- 600 a year, two on each hand-pushed cart of 360 kg.
- Job: carries one fixed road wheel on the outside of the frame.
- Datum: outer face of the frame bracket, a 10 mm steel plate with a 22.5 mm hole. The part is fixed there for good.
- Wheel: bore 20 mm, 28 mm wide over its two ball bearings, inner face 24 mm from the datum. The tyre's middle is 42 mm from the datum.
- The wheel must come off with a hand tool. A 26 x 2 mm washer and an M6 x 12 screw hold it on.
- Between bracket and wheel the part passes a notch 28 mm wide in the deck's edge.
- Load: half the cart on one wheel, doubled for a drop off a kerb, 3.5 kN upward at the tyre's middle.
- Wet floors and grinding dust.

Bending at the bracket governs: 3.5 kN × 42 mm = 147 N m. The 26 mm shoulder, which is welded to the bracket, has a section modulus of 1,726 mm³ and sees about 85 MPa. S355 leaves a factor of 4 and still welds well; S235 would leave 2.6, with less in hand for the sharp corner at the journal's root.

The axle is turned from bar, since every working surface is round. The spigot is 10 mm long and fills the bracket's thickness, so it holds the axle in place for welding. It ends flush, and its 1 mm chamfer has room for only a 1 mm weld, which would see about 390 MPa and tear. The load is therefore carried by a 4 mm fillet weld all round the shoulder, on the bracket's outer face: with a throat of 2.8 mm it sees about 99 MPa. A 26 mm shoulder, 24 mm long, sets the wheel's distance and passes the 28 mm notch with 1 mm to spare all round.

The journal is 19.96 mm, a slip fit in the 20 mm bearings. At its root the lever is only 18 mm, so the stress is about 81 MPa. It is 28.3 mm long, 0.3 mm more than the hub, so the washer clamps against the axle and the wheel stays free. The M6 thread is 14 mm deep; the screw uses 10.

The model, in FreeCAD:

```python
"""Stub axle. z = 0 is the shoulder that the wheel runs against."""

import FreeCAD as App
import Part
from FreeCAD import Vector

SLIP = 0.04
WHEEL_Y = 268
AXLE_D = 20
AXLE_BRACKET_Y = 234
AXLE_SPIGOT, AXLE_BRACKET_T = 22, 10
PITCH = {2.5: 0.45, 3: 0.5, 4: 0.7, 5: 0.8, 6: 1, 8: 1.25, 20: 1.5}
CORE = {2.5: 2.05, 3: 2.5, 4: 3.3, 5: 4.2, 6: 5, 8: 6.8, 20: 18.5}


def tapped(d, depth):
    """A blind tapped hole below z = 0, drilled three pitches deeper."""
    end = -depth - 3 * PITCH[d]
    thread = Part.makeCylinder(d / 2, depth, Vector(0, 0, -depth))
    core = Part.makeCylinder(CORE[d] / 2, 3 * PITCH[d], Vector(0, 0, end))
    return thread.fuse(core)


WHEEL_HUB = 28  # width over the wheel's bearings

end = AXLE_BRACKET_Y - WHEEL_Y
top = WHEEL_HUB + 0.3

spigot = Part.makeCylinder(AXLE_SPIGOT / 2, AXLE_BRACKET_T, Vector(0, 0, end))
collar = Part.makeCylinder((AXLE_D + 6) / 2, -end - AXLE_BRACKET_T, Vector(0, 0, end + AXLE_BRACKET_T))
journal = Part.makeCylinder((AXLE_D - SLIP) / 2, top)
part = collar.multiFuse([spigot, journal]).removeSplitter()

for z, size in ((end, 1), (top, 0.8)):
    rim = [e for e in part.Edges if abs(e.CenterOfMass.z - z) < 1e-4]
    part = part.makeChamfer(size, rim)

part = part.cut(tapped(6, 14).translated(Vector(0, 0, top)))

result = part
Part.show(result)
```
